- Outer half of a toy robot's right forearm, including half of a blaster that a child must not be able to pull off.
- Datum: the forearm's axis. It starts 15 mm below the centre of the elbow's seam and slopes 20° down toward the hand. The inner half meets it on the upright plane through this axis.
- Elbow: it turns about an upright line in the upper arm's eye, 13.7 mm across in a 2.6 mm wall. A thrust face lies 7 mm above the seam. A 10 × 2 mm rubber ring gives friction.
- Inner half: screw tubes at 12, 49.5 and 117 mm along, and −2, −4 and 23.8 mm high, reach 2, 2 and 1 mm past the seam. Screws are 2.3 × 8 mm.
- Fist: its neck, 18 mm high and 19 mm wide, leaves at 64 mm; its flange, 22.4 × 22.8 mm, lies at 60.1 to 62.1 mm.
- Muzzle: 11 mm across, 26 mm above the axis; its hexagonal flange, 6.8 mm corner radius, lies at 130.5 to 132.2 mm.
- 100,000 a year.

A separate blaster would need its own joint, and a child would find it. I mould its half in one with the forearm, in ABS, with walls of 1.5 mm and about 1.8 mm round the barrel.

The seam runs through the elbow's pivot, the wrist and the barrel, so all their undercuts open sideways with the mould. The elbow gets half of a 13.4 mm peg. Its groove, 10.5 mm across, squeezes the rubber ring by a fifth: 1.6 mm of room for a 2 mm cord. An 18 mm flange sits 0.2 mm above the thrust face and can't pass the eye.

The cuff's end wall leaves about 0.15 mm beside the fist's neck. Above and below it the gap grows to 0.8 mm at the seam, because those edges lean for the mould. The wall traps the flange behind it. A pocket in the barrel does the same for the muzzle's hexagon and stops it turning.

Three bosses, 4.6 mm across with 1.85 mm pilot holes, meet the inner half's tubes. The third stands far out inside the barrel and keeps the blaster's seam closed.

CAD program (FreeCAD, mm):

```python
"""Right forearm outer. The origin is the centre of the elbow's seam, 15 mm above the start of the forearm's axis;
z is up, the hand lies toward -y and the outer side toward -x."""

import FreeCAD as App
import Part
from FreeCAD import Vector
from itertools import combinations
from math import atan2, cos, degrees, pi, radians, sin, tan

LIMB_WALL = 1.5  # helmet, arms, legs and feet
DRAFT = 1.5
RIB_DRAFT, BORE_DRAFT = 0.55, 0.55
STRONG_RIB = 1.2  # at their tips
EASE_W, EASE_DEPTH = 1.4, 0.4  # against sink, the wall is thinner round the roots of bosses and tall ribs
CORNER = 0.8
WINDOW_LEAN = 3.5  # degrees, at the edges of a window along which cavity shuts on core
LINE_W, LINE_DEPTH = 0.8, 0.5  # panel lines
FAR = 52  # beyond every skin
PILOT_D = 1.85
BOSS_D, SPIGOT = 4.6, 1
SIDE_PLAY = 0.2
FOREARM_DROP, FOREARM_PITCH = 15, 20  # the forearm's axis under the elbow seam, and its slope
PEG_D = 13.4
PEG_BORE = 7
PEG_WALL = 1.8
O_RING_AT = 1.3
GROOVE_D, GROOVE_W = 10.5, 2.5  # the ring is squeezed by a fifth, and runs dry
THRUST = 7
FLANGE_D, FLANGE = 18, (THRUST + SIDE_PLAY, 9)
SWIVEL_GAP = 0.4
ELBOW_BLOCK = [(-13, -SWIVEL_GAP, 0), (12, -SWIVEL_GAP, 0), (14, -5, 0), (14, -12, 0), (12, -22, 0), (2, -29, 0), (-14, -30, 0), (-18, -12, 0),
    (-12, -0.9, 12), (11, -0.9, 12), (13.5, -5.3, 13.3), (13.5, -12, 13.3), (10.5, -21, 13.3), (1, -27.5, 13), (-13, -28, 13), (-16, -12, 13.5)]
ELBOW_PLATE, ELBOW_PLATE_W = [(-10, -6), (1, -5), (3, -12), (-3, -25), (-11, -24)], 17.6  # on the outer side
ELBOW_CAP, ELBOW_CAP_D, ELBOW_CAP_H = (-3.5, -11), 7, 1.6
ELBOW_RIBS = [(-12.8, -9.5, z) for z in (-9, -12.2)]
WRIST, FOREARM_TOP = 64, 14
FOREARM = [(2, FOREARM_TOP, 0), (58, FOREARM_TOP, 0), (58, -13, 0), (34, -15, 0), (2, -13, 0), (3, 13.6, 11), (57, 13.6, 11), (57, -12, 12),
    (34, -14, 11.5), (3, -12, 11), (5, 8, 14.3), (36, 8, 15), (36, -8, 15), (5, -8, 14.3), (57, 8, 13.3)]
CUFF = [(53, 14.6), (WRIST, 14.3), (WRIST, -14.3), (53, -14.6)]
CUFF_HALF = 14.8
FOREARM_GUARD = [(14, 4, 0), (15, 16.5, 0), (38, 16.5, 0), (41, 4, 0), (15.5, 16, 11.5), (31, 16, 11), (15.5, 11, 14), (33, 11, 13.5), (15.5, 5, 14),
    (33, 5, 13.5)]
FOREARM_PLATE = ([(18, 5), (42, 4), (46, 0), (42, -4), (18, -5)], 15.8, 0, 0, 0.6)
CUFF_GROOVES = [56.5, 60.5]
FOREARM_RIBS = [*((u, 15, 17.1, 9.5) for u in (17.5, 21)), *((u, -15.4, -10, 13.6) for u in (44, 47.2, 50.4))]  # reach, height from and to, half width
FOREARM_SCREWS = [(12, -2, 2), (49.5, -4, 2)]
FIST_NECK = (9, 9.5)
BLASTER_RISE = 26
BARREL = [(46, 8), (48, 10.5), (81, 11), (82, 13), (88, 13), (89, 9.3), (101, 9), (103, 11), (121, 11), (126, 8.6), (127, 8.3), (134, 8.1),
    (134.3, 5)]
BARREL_ROOM = [(48, 7), (50, 8.8), (82.5, 9.2), (83.6, 11.2), (86.4, 11.2), (87.4, 7.5), (102, 7.2), (104, 9.2), (120.3, 9.2), (125.6, 6.6),
    (128.4, 6.3), (128.5, 4.8), (131, 4.8), (131.2, 5.6), (135, 5.6)]
BLASTER_BODY = [(40, 12.8, 0), (40, 24, 0), (48, 34, 0), (83, 35, 0), (84, 16.5, 0), (62.5, 12.8, 0), (41, 13.1, 8), (41, 23, 9), (50, 31.5, 11),
    (78, 32, 12), (81, 17.3, 12), (51, 18, 12.4), (61, 13.1, 8)]
SIGHT = [(47, 30, 0), (49, 43, 0), (59, 44, 0), (63, 41, 0), (77, 41, 0), (83, 32, 0), (48.5, 31, 8), (50, 42, 7.3), (58.5, 43, 7.3), (76, 40, 5.5),
    (80, 33, 6)]
SIGHT_RIBS = [70, 74.5]
BARREL_RIBS = [105.5, 111, 116.5]
SIDE_POD = [(101, 25, 0), (105, 31, 0), (122, 30, 0), (128, 23, 0), (123, 17, 0), (105, 17.5, 0), (103, 25, 11.5), (107, 29, 13), (119, 28.5, 12.5),
    (125, 23.5, 10.5), (121, 19, 11.5), (107, 19.5, 13)]
UNDER_BARREL, UNDER_BARREL_RISE = [(100, 2.5), (102, 4.2), (135, 4.2), (136.3, 3.3), (136.5, 2)], 15.8
BLASTER_SCREWS = [(117, 23.8, 1)]
MUZZLE_START = 130.5
MUZZLE_KEY, MUZZLE_FLANGE_T = 6.8, 1.7  # the corner radius of its hexagon flange


class Side:
    """One side of a parting plane: u and v lie in the plane, w is the height along the mould's pull."""

    def __init__(self, u, v, w, origin=(0, 0, 0)):
        self.u, self.v, self.w, self.origin = (Vector(a) for a in (u, v, w, origin))

    def __call__(self, u, v, w=0.0):
        return self.origin + self.u * u + self.v * v + self.w * w


LEFT = Side((0, 1, 0), (0, 0, 1), (1, 0, 0))


def box(u0, u1, v0, v1):
    return [(u0, v0), (u1, v0), (u1, v1), (u0, v1)]


def grown(outline, by):
    """The outline with every side moved outward."""
    points = [Vector(p[0], p[1], 0) for p in outline]
    turn = 1 if sum(a.cross(b).z for a, b in zip(points, points[1:] + points[:1])) > 0 else -1
    normals = [(b - a).cross(Vector(0, 0, turn)) for a, b in zip(points, points[1:] + points[:1])]
    for normal in normals:
        normal.normalize()
    moved = [p + (m + n) * (by / (1 + m.dot(n))) for p, m, n in zip(points, normals[-1:] + normals, normals)]
    return [(p.x, p.y) for p in moved]


def polyhedron(loops):
    """The solid within flat faces, each given by its corners."""
    faces = [Part.Face(Part.makePolygon(loop + loop[:1])) for loop in loops]
    return Part.makeSolid(Part.Shell(faces))


def prism(side, outline, w0, w1, draft=RIB_DRAFT):
    """An outline at w0 drawn out to w1, growing by the draft on its way."""
    near = [side(p[0], p[1], w0) for p in outline]
    far = [side(p[0], p[1], w1) for p in grown(outline, abs(w1 - w0) * tan(radians(draft)))]
    walls = [[near[k - 1], near[k], far[k], far[k - 1]] for k in range(len(near))]
    return polyhedron([near[::-1], far, *walls])


def post(side, at, d, w0, w1, draft=RIB_DRAFT):
    """A round of diameter d at w0 drawn out to w1, growing by the draft on its way."""
    start, way, length = side(*at, w0), side.w * (1 if w1 > w0 else -1), abs(w1 - w0)
    if not draft:
        return Part.makeCylinder(d / 2, length, start, way)
    return Part.makeCone(d / 2, d / 2 + length * tan(radians(draft)), length, start, way)


def turned(start, way, profile, seam):
    """A profile of (length, radius) revolved about the line that leaves start along way."""
    start, way, seam = Vector(start), Vector(way), Vector(seam)
    rim = [(profile[0][0], 0), *profile, (profile[-1][0], 0)]
    points = [start + way * s + seam * r for s, r in rim]
    face = Part.Face(Part.makePolygon(points + points[:1]))
    return Part.makeSolid(face.revolve(start, way, 360).Shells[0])


def ring(points, normal):
    """The corners of a convex facet in their order round its normal."""
    centre = sum(points, Vector()) / len(points)
    x = points[0] - centre
    y = normal.cross(x)
    return sorted(points, key=lambda p: atan2((p - centre).dot(y), (p - centre).dot(x)))


def hull_facets(points):
    """The facets of the convex hull as (area, outward normal, corners), the largest first."""
    facets = []
    for a, b, c in combinations(points, 3):
        normal = (b - a).cross(c - a)
        if normal.Length < 1e-6:
            continue
        normal.normalize()
        heights = [normal.dot(p - a) for p in points]
        if max(heights) > 1e-7:
            normal, heights = normal * -1, [-h for h in heights]
        if max(heights) > 1e-7 or any((normal - n).Length < 1e-6 for _, n, _ in facets):
            continue
        loop = ring([p for p, h in zip(points, heights) if h > -1e-7], normal)
        area = sum((p - a).cross(q - a).dot(normal) for p, q in zip(loop, loop[1:] + loop[:1])) / 2
        facets.append((area, normal, loop))
    return sorted(facets, key=lambda f: -f[0])


def block(side, corners, edge=0.0, inset=0.0):
    """A faceted armour block over corners (u, v, w), its edges rounded; with inset, the room inside it.
    It runs on past the parting plane, where the finished half is cut off."""
    facets = []
    for _, normal, loop in hull_facets([side(*c) for c in corners]):
        on_rim = sum((p - side.origin).dot(side.w) < 0.01 for p in loop) > 1
        if normal.dot(side.w) > -0.999 and all(degrees(normal.getAngle(n)) > (0.1 if on_rim else 5) for n, _ in facets):
            facets.append((normal, normal.dot(loop[0]) - max(edge, inset)))
    facets.append((side.w * -1, 0.5 + inset - side.w.dot(side.origin)))
    points = []
    for (a, p), (b, q), (c, r) in combinations(facets, 3):
        volume = a.dot(b.cross(c))
        if abs(volume) > 1e-9:
            point = (b.cross(c) * p + c.cross(a) * q + a.cross(b) * r) * (1 / volume)
            if all(n.dot(point) < reach + 1e-7 for n, reach in facets) and all((point - old).Length > 1e-5 for old in points):
                points.append(point)
    loops = []
    for normal, reach in facets:
        loop = [p for p in points if abs(normal.dot(p) - reach) < 1e-6]
        if len(loop) > 2:
            loops.append(ring(loop, normal))
    core = polyhedron(loops)
    return core.makeOffsetShape(edge - inset, 1e-4, inter=True) if edge > inset else core


def armour(side, corners, edge, inset=0.0):
    """A block with rounded edges; with inset, the room inside it, whose corners are rounded too."""
    return block(side, corners, max(edge, inset + CORNER) if inset else edge, inset)


def plate(outline, w, du=0.0, dv=0.0, bevel=0.8):
    """The corners of an armour plate: its top is w high at the outline's first corner and rises by du and dv a
    millimetre; a bevel runs round it, and drafted sides go down to the parting."""
    top = [(u, v, w + du * (u - outline[0][0]) + dv * (v - outline[0][1])) for u, v in outline]
    skirt = [(*p, corner[2] - bevel) for p, corner in zip(grown(outline, bevel), top)]
    foot = [(*p, 0) for p in grown(outline, bevel + max(corner[2] for corner in top) * tan(radians(DRAFT)))]
    return [*top, *skirt, *foot]


def tray(outline, w):
    """The corners of a plain drafted box."""
    return [*((*p, 0) for p in outline), *((*p, w) for p in grown(outline, -w * tan(radians(DRAFT))))]


def shell(side, skin, rooms, inside, eased):
    """A half shell: the skin cut off at the parting and hollowed by the rooms, with bosses left standing in them.
    Within the eased spots the rooms reach a little further."""
    hollow = prism(side, box(-60, 160, -70, 70), 0, -31, 0).multiFuse(rooms)
    lifted = hollow.translated(side.w * EASE_DEPTH)
    hollow = hollow.multiFuse([solid for spot in eased for solid in lifted.common(spot).Solids])
    return skin.cut(hollow.cut(inside))


def boss(side, u, v, meet):
    """A screw boss, cored down to the wall; it meets the other half's tube at the height meet."""
    return post(side, (u, v), BOSS_D, meet - SPIGOT, FAR).cut(post(side, (u, v), PILOT_D, meet - SPIGOT - 0.2, FAR + 1, -BORE_DRAFT))


def boss_roots(side, screws):
    return [post(side, (u, v), BOSS_D + 2 * EASE_W, 2, FAR, 0) for u, v, _ in screws]


def peg(side, at, way):
    """The flanged peg, with the groove of its friction ring; its flat faces are coned for draft."""
    groove, land, flange = GROOVE_D / 2, PEG_D / 2, FLANGE_D / 2
    start, end = O_RING_AT - GROOVE_W / 2, O_RING_AT + GROOVE_W / 2
    profile = [(-1.5, land), (start, land), (start + 0.05, groove), (end - 0.05, groove), (end, land), (FLANGE[0] - 0.05, land), (FLANGE[0], flange),
        (FLANGE[1] - 0.2, flange), (FLANGE[1], 2)]
    return turned(side(*at), way, profile, side.w * -1)


def peg_bore(side, at, way):
    step, wide = O_RING_AT + GROOVE_W / 2 + PEG_WALL, PEG_D / 2 - PEG_WALL
    return turned(side(*at), way, [(-4, PEG_BORE / 2), (step - 0.5, PEG_BORE / 2), (step, wide), (FLANGE[1] + 0.5, wide)], side.w * -1)


def level_rib(x0, x1, z, thick):
    return box(x0, x1, z - thick / 2, z + thick / 2)


def upright_rib(x, z0, z1, thick):
    return box(x - thick / 2, x + thick / 2, z0, z1)


ALONG = Vector(0, -cos(radians(FOREARM_PITCH)), -sin(radians(FOREARM_PITCH)))
ABOVE = ALONG.cross(Vector(1, 0, 0))
FORE_LEFT = Side(ALONG, ABOVE, (1, 0, 0), (0, 0, -FOREARM_DROP))


def forearm_blocks(side, upright, inset=0.0):
    bodies = [block(upright, ELBOW_BLOCK, 2.5, inset), block(side, FOREARM, 2.5, inset), block(side, tray(CUFF, CUFF_HALF), 2.5, inset)]
    return [*bodies, armour(side, FOREARM_GUARD, 0, inset)]


def barrel(side, rise, profile):
    return turned(side(0, rise), side.u, profile, side.w * -1)


def blaster_skin(side):
    barrels = [barrel(side, BLASTER_RISE, BARREL), barrel(side, UNDER_BARREL_RISE, UNDER_BARREL)]
    rings = [barrel(side, BLASTER_RISE + 3, [(u - 1.8, 8.2), (u - 1, 9.7), (u + 1, 9.7), (u + 1.8, 8.2)]) for u in BARREL_RIBS]
    ribs = [block(side, tray(box(u - 1.1, u + 1.1, 36, 42.3), 5)) for u in SIGHT_RIBS]
    return [*barrels, *(block(side, corners, 1.2) for corners in (BLASTER_BODY, SIGHT, SIDE_POD)), *rings, *ribs]


def blaster_rooms(side):
    """The hollows of both barrels and of the blocks, and the pocket that keys the muzzle's flange."""
    barrels = [barrel(side, BLASTER_RISE, BARREL_ROOM), barrel(side, UNDER_BARREL_RISE, [(103, 1), (104, 2.2), (UNDER_BARREL[-1][0] + 1, 2.2)])]
    key = box(MUZZLE_START - 0.15, MUZZLE_START + MUZZLE_FLANGE_T + 0.15, BLASTER_RISE - MUZZLE_KEY - 0.15, BLASTER_RISE + MUZZLE_KEY + 0.15)
    flat = (MUZZLE_KEY + 0.15) * cos(pi / 6)
    pocket = block(side, [*((*p, 0) for p in key), *((u, (v + BLASTER_RISE) / 2, flat) for u, v in grown(key, -0.06))])
    return [*barrels, *(armour(side, corners, 1.2, LIMB_WALL) for corners in (BLASTER_BODY, SIGHT, SIDE_POD)), pocket]


def forearm_half():
    """The outer half of a left forearm, with the blaster."""
    side, upright = FORE_LEFT, LEFT
    screws = FOREARM_SCREWS + BLASTER_SCREWS
    elbow, proud = ((0, 0), (0, 0, 1)), ELBOW_PLATE_W
    elbow_plate, groove_floor = plate(ELBOW_PLATE, proud), block(side, tray(CUFF, CUFF_HALF), 2.5, LINE_DEPTH - 0.1)

    skin = peg(upright, *elbow).multiFuse(forearm_blocks(side, upright))
    skin = skin.multiFuse([block(upright, elbow_plate), block(side, plate(*FOREARM_PLATE)),
        post(upright, ELBOW_CAP, ELBOW_CAP_D, proud + ELBOW_CAP_H, proud - 1, 8)])
    skin = skin.cut([prism(side, upright_rib(u, -20, 20, LINE_W), -3, 20).cut(groove_floor) for u in CUFF_GROOVES])
    ribs = [prism(side, upright_rib(u, low, high, STRONG_RIB), wide, -0.4) for u, low, high, wide in FOREARM_RIBS]
    ribs += [prism(upright, level_rib(*sizes, STRONG_RIB), proud - 0.6, 10) for sizes in ELBOW_RIBS]
    skin = skin.multiFuse(ribs)
    skin = skin.multiFuse(blaster_skin(side))

    high, wide = FIST_NECK
    rooms = [*forearm_blocks(side, upright, LIMB_WALL), block(upright, elbow_plate, 0, LIMB_WALL), peg_bore(upright, *elbow)]
    forearm = shell(side, skin, rooms + blaster_rooms(side), [boss(side, *screw) for screw in screws], boss_roots(side, screws))
    forearm = forearm.cut(prism(side, box(WRIST - 3, WRIST + 1, -high - 0.1, high + 0.1), wide + 0.15, -1, WINDOW_LEAN))
    return forearm.removeSplitter()


piece = forearm_half()

result = piece.mirror(Vector(0, 0, 0), Vector(1, 0, 0))
Part.show(result)
```
